A floor-standing dispensing machine, 400 kg with its load, stands on a welded steel frame. Design the upright at each corner.

Heights run from its lower end, sideways sizes from its axis.
- It is 535 mm tall and stands on a welded foot plate. Its top carries nothing.
- Rails 50 mm wide butt against two adjoining faces, 25 mm from the axis, flush with its lower and upper ends.
- Flat sheet skins, 1.5 mm thick, are stitch-welded to the other two faces, also 25 mm from the axis.
- An M16 levelling stem comes up through the foot plate, 8.6 mm off the axis, and can rise to 60 mm.
- If the floor is uneven, two diagonal legs carry everything: 2 kN each.
- Indoors, painted with the frame. 800 a year.

The rails and skins ask for four flat faces 50 mm apart, and the levelling stem needs a hollow end. Square tube gives both as bought, so the leg is a length of 50 × 50 × 2 in S235, sawn square at 535 and welded. It needs no holes.

Inside, the tube is 46 mm wide. The stem's far side lies 8.6 + 8 = 16.6 mm from the axis, and the wall is at 23, so over 6 mm stay free.

Strength does not set the wall. The section is about 374 mm², so 2 kN presses it with 5 MPa, and the foot's offset adds 2,000 × 8.6 / 5,700 = 3 MPa of bending. I choose 2 mm because it welds well to 1.5 mm skins. A solid bar would leave no room for the stem and would weigh about 10 kg.

The model, in CadQuery:

```python
"""Leg. The origin is on the axis at mid-height, so the lower end is at z = -267.5."""

import cadquery as cq

SHEET = 1.5  # skins and covers; also their inside bend radius
DECK = 700
BED_TOP = DECK - SHEET
TUBE = 50
TUBE_WALL = 2
FRAME_BOTTOM = 140
BED_T = 11.5
PAD_T = 12
FRAME_TOP = BED_TOP - BED_T - PAD_T


def hollow_section(w, h, wall, length):
    outer = cq.Workplane("XY").box(w, h, length).edges("|Z").fillet(2 * wall)
    inner = cq.Workplane("XY").box(w - 2 * wall, h - 2 * wall, length).edges("|Z").fillet(wall)
    return outer.cut(inner)


leg = hollow_section(TUBE, TUBE, TUBE_WALL, FRAME_TOP - FRAME_BOTTOM)

result = leg
```
